When the user releases the battery of a portable tool, something has to draw it off its contacts and slide it 14 mm out so that it can be gripped. This part passes a spring's push to the pack.

Datum: centre of a fixed post on the bay's floor; y outwards, z up from the floor.

- Pack: its face is at y = 22.7 when home and must be pushed to y = 36.7
- Post: 4.4 mm square, 5.7 mm high, with a screwed 6 mm washer on top
- Spring: 4 mm outside diameter, lying on the floor, bearing on the post's outer face; 18 mm long with the pack home (10.5 N), 32 mm when pushed out (2.8 N)
- Guide ribs: inner faces at x = ±4.5, 3 mm high
- The part must stay captive with the pack removed, and slide without grease

One per tool, 3,000 a year.

Sliding dry on plastic points to acetal, moulded in one piece with its parting on the floor side.

The part is a bar 8.6 mm wide, 5.5 mm high and 41.5 mm long. It runs between the ribs with 0.2 mm each side and under the washer with 0.2 mm above. The spring lies in a pocket open to the floor, 4.6 mm wide and 4.3 mm high, and pushes on a 2.5 mm end wall. The pack bears on the other side of that wall, so the force goes straight through it.

Behind the pocket a slot goes right through for the post. It is 18.7 mm long: 14 mm of travel, 4.4 mm of post and 0.3 mm of play. Its rear end meets the post when the pack has moved out and keeps the part captive. The slot is up to 4.8 mm wide, so the 6 mm washer overlaps both edges and holds the bar down.

About 1.9 mm of wall remains beside the slot and 2 mm beside the pocket. The pocket's roof is only 1.2 mm and the end walls are 2.5 mm, so the moulding cools unevenly; the first ones must be checked for warping against the 0.2 mm of play.

The model, in CadQuery:

```python
"""Ejector. Once the latch is pushed back, it draws the pack off the blades and slides it 14 mm out, to be gripped.

Drawn pushed out. Here y runs inwards, and the post's centre is at y = -16.3; z is up from the floor.
"""

import cadquery as cq

DRAFT = 1
PLAY = 0.2
PACK = [(-54, -66), (65, -66), (65, -39), (30, -39), (30, 52), (-54, 52)]
LATCH_W = 8.6
EJECTOR_POST = -16.3
EJECTOR_H = 5.5
EJECT = 14
EJECTOR_SPRING_D = 4
POST_W = 4.4

EJECTOR_Y = (PACK[2][1] - EJECT, EJECTOR_POST + 4.8)
EJECTOR_SPRING_Y = (EJECTOR_Y[0] + 2.5, EJECTOR_POST - POST_W / 2)


def pocket(width, y0, y1, height):
    """A rectangular cutter from z = 0 up, narrowing by the draft."""
    return (
        cq.Workplane("XY", origin=(0, (y0 + y1) / 2, 0))
        .rect(width, y1 - y0)
        .extrude(height, taper=DRAFT)
    )


def ejector_outer():
    outline = cq.Sketch().rect(LATCH_W, EJECTOR_Y[1] - EJECTOR_Y[0]).vertices().fillet(1).reset()
    return (
        cq.Workplane("XY", origin=(0, sum(EJECTOR_Y) / 2, 0))
        .placeSketch(outline)
        .extrude(EJECTOR_H, taper=DRAFT)
    )


result = (
    ejector_outer()
    .cut(pocket(4.6, EJECTOR_SPRING_Y[0], EJECTOR_POST, EJECTOR_SPRING_D + 0.3))
    .cut(pocket(4.8, EJECTOR_SPRING_Y[1] - EJECT - PLAY, EJECTOR_POST + POST_W / 2 + 0.1, EJECTOR_H))
)
```
